- Job: fill the middle of a quadcopter's body between the roots of four arm struts, so that a push from an arm doesn't rest on its screws alone.
- Datum: centre of the board stack; x left, y aft.
- Strut roots: each has a face at x = ±10, from y = ±14.6 to ±22, and a 45° flank from there to (±24.6, 0). Their ends lie at y = ±22.
- Plates above and below are 8 mm apart, with an 8 mm air hole at the datum.
- M3 screws pass at (±10, ±10) for small boards, and at (±9.95, 26) into two brackets standing on the upper plate.
- A battery strap crosses behind y = 30.
- Load: 120 N along one strut when a motor is knocked.
- Dry or damp outdoor air; 150 a year.

The part has to carry compression between two plates 8 mm apart, so I rout it from 8 mm phenolic laminate. Solid sheet fills the height without spacers.

The middle is a diamond whose flanks follow the roots with 0.1 mm of clearance, enough to drop in by hand. A flank is about 18 mm long after rounding, so 120 / (18 × 8) gives under 1 MPa. Inside corners have 1.8 mm radii for a 3 mm cutter.

Behind the roots a tongue widens to 27.9 mm and runs aft to y = 29.8, just short of the strap. It puts solid material under the bracket screws, which would otherwise pull the two plates together across a gap.

The 8 mm centre hole continues the air hole. The six M3 holes are 3.2 mm.

CAD program (OpenSCAD, mm):

```openscad
/*
Middle reinforcement. Keys the four inner roots together and backs the brackets.

The origin is on the underside, 32 mm aft of the board stack's centre, which lies at y = STACK_Y.
*/

$fn = 96;

ARM_T = 8;
M3_CLEAR = 3.2;
FIT = 0.1;  // between routed pieces that key into each other
PLAY = 0.4;  // across the battery strap's width
INSIDE_R = 1.8;  // inside corners, for a 3 mm cutter
STACK_Y = -32;
SMALL_PITCH = 20;
KEY_DIAGONAL = 24.6;
KEY_HALF = 10;
KEY_REACH = 22;
VENT_D = 8;
STRAP_W = 20;
STRAPS_Y = [8, 34.5];  // centres of the battery straps; the tongue ends short of the first
SPINE_GAP = 25;
SPINE_X = SPINE_GAP / 2;
SPINE_SEAT_X = SPINE_X - FIT / 2;  // outer faces of the brackets
BRACKET_T = 5;
BRACKET_X = SPINE_SEAT_X - BRACKET_T / 2;
BRACKET_FEET_Y = [-6, 9];
SIDES = [1, -1];

function unit(v) = v / norm(v);

// Points of the arc that rounds corner p, between its neighbours a and b.
function rounded(a, p, b, r) =
    let (
        u = unit(a - p),
        v = unit(b - p),
        h = acos(u * v) / 2,
        centre = p + unit(u + v) * r / sin(h),
        first = p + u * r / tan(h) - centre,
        start = atan2(first.y, first.x),
        sweep = -sign(cross(u, v)) * (180 - 2 * h),
        steps = ceil($fn * abs(sweep) / 360)
    )
    [for (i = [0:steps]) centre + r * [cos(start + sweep * i / steps), sin(start + sweep * i / steps)]];

// A face through corners [u, v, radius].
module outline(corners) {
    n = len(corners);
    points = [for (c = corners) [c[0], c[1]]];
    polygon([
        for (i = [0:n - 1])
            each rounded(points[(i + n - 1) % n], points[i], points[(i + 1) % n], corners[i][2])
    ]);
}

function symmetric(corners) = concat(
    corners,
    [for (i = [len(corners) - 1:-1:0]) [-corners[i][0], corners[i][1], corners[i][2]]]
);

function both(points) = [for (p = points, side = SIDES) [side * p.x, p.y]];

function square(y, pitch) = both([[pitch / 2, y - pitch / 2], [pitch / 2, y + pitch / 2]]);

module holes(places, diameter) {
    for (place = places)
        translate(place) circle(d = diameter);
}

half = KEY_HALF - FIT;
diagonal = KEY_DIAGONAL - 1.5 * FIT;
tongue_x = BRACKET_X + 4;
tongue_y = STRAPS_Y[0] - (STRAP_W + PLAY) / 2;
corners = [
    [half, STACK_Y - KEY_REACH, 3],
    [half, STACK_Y + half - diagonal, INSIDE_R],
    [diagonal, STACK_Y, 2],
    [half, STACK_Y + diagonal - half, INSIDE_R],
    [half, STACK_Y + KEY_REACH + FIT, INSIDE_R],
    [tongue_x, STACK_Y + KEY_REACH + FIT, 2],
    [tongue_x, tongue_y, 3]
];

module key() {
    linear_extrude(ARM_T)
        difference() {
            outline(symmetric(corners));
            holes([[0, STACK_Y]], VENT_D);
            holes(square(STACK_Y, SMALL_PITCH), M3_CLEAR);
            holes(both([[BRACKET_X, BRACKET_FEET_Y[0]]]), M3_CLEAR);
        }
}

key();
```
